A pump has to be joined to an electric motor so that their shafts line up and the oil round the coupling stays in. Sea water surrounds both.

Datum: the motor's flange face, on the shaft axis.

- Motor: flange 300 mm across; pilot 79.96 mm in diameter, standing out 12 mm; six M10 threads, 24 mm deep, on a 270 mm circle, the first at 0°.
- Pump: its flange face sits 30 mm from the motor's. Its pilot is 126.9 mm in diameter and 12 mm long. Four 13.5 mm holes lie on a 114.5 mm square, with sides parallel to 0°. The flange is 20 mm thick.
- Both pilots have tapered ends that slip into a 3 mm O-ring.

The motor gives 245 N m, and 490 at starting. The pump weighs 34 kg and hangs free. The deck lies 173 mm below the axis. One is needed a year.

Alignment decides the process. Both pilot bores, 80 and 127 mm, are turned from one end in one chucking, so they share an axis.

The ring is 30 mm thick and 310 mm across. That leaves 14.5 mm of metal outside the motor's screw holes, and 18 mm to the deck. The pump's seat is 13 mm deep for a 12 mm pilot, so the flange faces meet before the pilot bottoms.

Each bore has its own groove, 4 mm wide and 2.35 deep, centred 5 mm in from its face. A 3 mm O-ring there is squeezed by about a fifth. Placed in the bores, the seals do not depend on how hard the faces are clamped.

Six 11 mm holes pass the motor's screws. Four M12 threads take the pump's bolts, with 9 mm of wall left between them and the groove. 6061-T6 is stiff enough at this thickness, and one piece needs no casting. But sea water creeps between the faces as far as the O-rings, and bare aluminium pits there, beside a cast-iron pump and stainless screws, until the seals leak. So the ring is hard-anodised 0.05 mm thick, grooves included and threads plugged. Half of that builds up on each surface, so both bores are turned 0.05 mm over size, at 80.05 and 127.05, to finish at 80 and 127. Turned at 80, the motor's bore would close to 79.95 mm, and the 79.96 mm pilot would not go in. The threads stay bare, and the sea reaches them through the pump's bolt holes and along the motor's face, so they are filled with sealant as the bolts go in.

CAD program (CadQuery, mm):

```python
"""Pump adapter."""

import cadquery as cq

CLEAR = {3: 3.4, 4: 4.5, 5: 5.5, 6: 6.6, 8: 9, 10: 11, 12: 13.5, 16: 17.5}
ADAPTER_T = 30
ADAPTER_SCREWS, PUMP_SCREWS = 270, 114.5  # SAE C four-bolt flange, pilot 127
ADAPTER_BORE, PUMP_PILOT, PILOT_L, PILOT_SEAL = 80, 127, 12, 5  # motor and pump each centre in the adapter, with an O-ring so far in from its face
ANODISING = 0.025  # what hard anodising 0.05 thick adds to each surface; the bores are turned larger by it, and finish at size

bore, seat, floor = ADAPTER_BORE / 2 + ANODISING, PUMP_PILOT / 2 + ANODISING, ADAPTER_T - PILOT_L - 1

adapter = (
    cq.Workplane("XZ")
    .polyline([
        (bore, 1),
        (bore + 1, 0),
        (154, 0),
        (155, 1),
        (155, ADAPTER_T - 2),
        (153, ADAPTER_T),
        (seat + 0.5, ADAPTER_T),
        (seat, ADAPTER_T - 0.5),
        (seat, floor),
        (bore, floor),
    ])
    .close()
    .revolve(360, (0, 0), (0, 1))
)

for r, z in ((bore, PILOT_SEAL), (seat, ADAPTER_T - PILOT_SEAL)):
    groove = cq.Workplane("XY", origin=(0, 0, z - 2)).circle(r + 2.35).extrude(4)
    adapter = adapter.cut(groove)

adapter = adapter.cut(
    cq.Workplane("XY")
    .polarArray(ADAPTER_SCREWS / 2, 0, 360, 6)
    .circle(CLEAR[10] / 2)
    .extrude(ADAPTER_T)
)
# M12 threads, plugged for the anodising and filled with sealant at assembly
adapter = adapter.cut(
    cq.Workplane("XY")
    .rarray(PUMP_SCREWS, PUMP_SCREWS, 2, 2)
    .circle(12 / 2)
    .extrude(ADAPTER_T)
)

result = adapter
```
